- Needed: 100,000 a year, for a small liquid valve. The part keeps an O-ring in a sliding sleeve, passes the spring's force to it and guides it on a fixed stem.
- Datum: coupling mouth, y rearward on the axis, mm; valve shut.
- Sleeve: bore ø4.1, rear face y=11.1. The O-ring needs y=8.3–9.6.
- Stem: head ø2.4 to y=9.9, neck ø1.3 at y=11.0–13.1, growing to ø2.4 at y=16.3; stop disc ø4.0 with its face at y=20.3. Travel must end on that disc after 3.5.
- Spring: inside ø5.1, outside ø6.4, front end at y=11.7, 7 to 12 N.
- Chamber round it: ø6.8.
- Liquid enters between stem and this part and must reach the spring's space, through no less than a ø1.5 hole's area.
- Water, 70% ethanol, dilute bleach, 0–49 °C.

One moulding does three jobs along its length. The front spigot is 4.15 mm, a 0.05 mm press in the sleeve, and ends at y=9.6 to close the O-ring's room. The press only holds for handling; in use the spring keeps the 6.2 mm flange against the sleeve.

The tail runs to y=16.8, which is 3.5 mm short of the stop disc. Even when shut it overlaps the stem's 2.4 mm shank by 0.5 mm, so it is always guided.

At full travel the stop disc closes the tail's end, so the liquid needs another way out. A 1.4 mm slot splits the tail right across, from the flange to its end, and opens it to the spring's space.

The bore is 2.6 mm at the front and widens rearward by draft. Medical PP is moulded along the axis, with bore and slotted tail on the core and the parting line on the flange's rim.

The part in CadQuery (millimetres):

```python
"""Sleeve bush."""

from math import radians, tan
import cadquery as cq

DRAFT = 0.6
PLAY = 0.2
GLAND_DEPTH = 0.85
GLAND_WIDTH = 1.3
RETAINER_Y = 6.0
RETAINER_THICKNESS = 1.0
SPACER_WIDTH, LIP_WIDTH = 0.6, 0.8
GLAND_Y = RETAINER_Y + RETAINER_THICKNESS / 2
SPACER_Y = GLAND_Y + GLAND_WIDTH
LIP_Y = SPACER_Y + SPACER_WIDTH + GLAND_WIDTH
SHOULDER_Y = LIP_Y + LIP_WIDTH
STROKE = 3.5
VALVE_FACE_Y = 7.7
SLEEVE_WALL = 0.6
BUSH_FLANGE_D = 6.2
BUSH_SLOT = 1.4
PRESS = 0.05
HEAD_D = 2.4
FOOT_Y = 21.0
FOOT_LENGTH = 0.7
SLEEVE_BORE = HEAD_D + PLAY
STEM_GLAND_D = HEAD_D + 2 * GLAND_DEPTH
STEM_GLAND_Y = VALVE_FACE_Y + SLEEVE_WALL
SLEEVE_END = SHOULDER_Y + SLEEVE_WALL
SPRING_SEAT_Y = SLEEVE_END + SLEEVE_WALL
STOP_Y = FOOT_Y - FOOT_LENGTH
BUSH_Y, BUSH_END = STEM_GLAND_Y + GLAND_WIDTH, STOP_Y - STROKE


def turned(*corners):
    """A solid of revolution about the flow axis, from (diameter, y) corners."""
    return (
        cq.Workplane("XY")
        .polyline([(d / 2, y) for d, y in corners])
        .close()
        .revolve(360, (0, 0, 0), (0, 1, 0))
    )


def drafted(length):
    """What the draft adds to a diameter over that length."""
    return 2 * length * tan(radians(DRAFT))


outer, tail = STEM_GLAND_D + PRESS, BUSH_END - SPRING_SEAT_Y

# Its spigot closes the stem seal's gland, and the valve spring bears on its flange
bush = turned(
    (SLEEVE_BORE, BUSH_Y),
    (outer, BUSH_Y),
    (outer, SLEEVE_END),
    (BUSH_FLANGE_D, SLEEVE_END),
    (BUSH_FLANGE_D, SPRING_SEAT_Y),
    (outer, SPRING_SEAT_Y),
    (outer - drafted(tail), BUSH_END),
    (SLEEVE_BORE + drafted(BUSH_END - BUSH_Y), BUSH_END),
)

# The tail rides on the stem's shank, and the liquid leaves by its slot
slot_end = BUSH_SLOT + drafted(tail)
slot = (
    cq.Workplane("XY")
    .polyline([
        (-BUSH_SLOT / 2, SPRING_SEAT_Y),
        (BUSH_SLOT / 2, SPRING_SEAT_Y),
        (slot_end / 2, BUSH_END),
        (-slot_end / 2, BUSH_END),
    ])
    .close()
    .extrude(BUSH_FLANGE_D / 2, both=True)
)

result = bush.cut(slot)
```
